Inside a robot's body, three upright pillars stand round a motor. Design the piece that joins their tops and anchors the lid's central stud.

The pillars are 14 mm in diameter, equally spaced on a 106 mm circle, and their level tops are tapped M8. The stud is M12, on the centre of that circle, and enters from above. A boss 30 mm across lands on your top face round the stud, so that face must be flat. The motor ends 42 mm below the pillar tops.

The lid's gasket pulls the stud up with 4 kN. The robot is also lifted by the same stud, which adds about 1 kN. The air inside is dry, but may be damp after service. The yearly quantity is 80.

The load is 5 kN upward at the centre, held at three points 53 mm away. A flat three-cornered plate is the shortest path between them, and laser cutting gives its outline without tooling. I use 316 stainless steel so that it doesn't rust if damp air gets in.

The outline is the triangle through the pillars, widened by 13 mm all round. That leaves 8.5 mm of metal outside each 9 mm screw hole and covers the 14 mm pillars.

The plate is 12 mm thick, which gives the M12 thread one diameter of length. Across the centre, about 79 mm of width remains beside the stud's hole. One pillar's share bends it to (5,000 / 3 × 53) / (79 × 12² / 6) = 47 MPa, well below yield. The holes are drilled and the thread tapped after cutting.

CAD program (build123d, mm):

```python
"""Bridge."""

import math
from build123d import *

LID_STUD_D = 12
PILLAR_R = 53
PILLAR_ANGLES = (60, 180, 300)
BRIDGE_T = 12
BRIDGE_LOBE = 13
CLEARANCE = {3: 3.4, 4: 4.5, 5: 5.5, 6: 6.6, 8: 9}


def polar(r, degrees):
    return r * math.cos(math.radians(degrees)), r * math.sin(math.radians(degrees))


def circle_of(pcd, angles):
    return [polar(pcd / 2, a) for a in angles]


feet = circle_of(2 * PILLAR_R, PILLAR_ANGLES)
with BuildPart() as bridge:
    with BuildSketch():
        Polygon(*feet, align=None)
        offset(amount=BRIDGE_LOBE)
    extrude(amount=BRIDGE_T)
    with Locations(*feet):
        Hole(CLEARANCE[8] / 2)
    Hole(LID_STUD_D / 2)

result = bridge.part
```
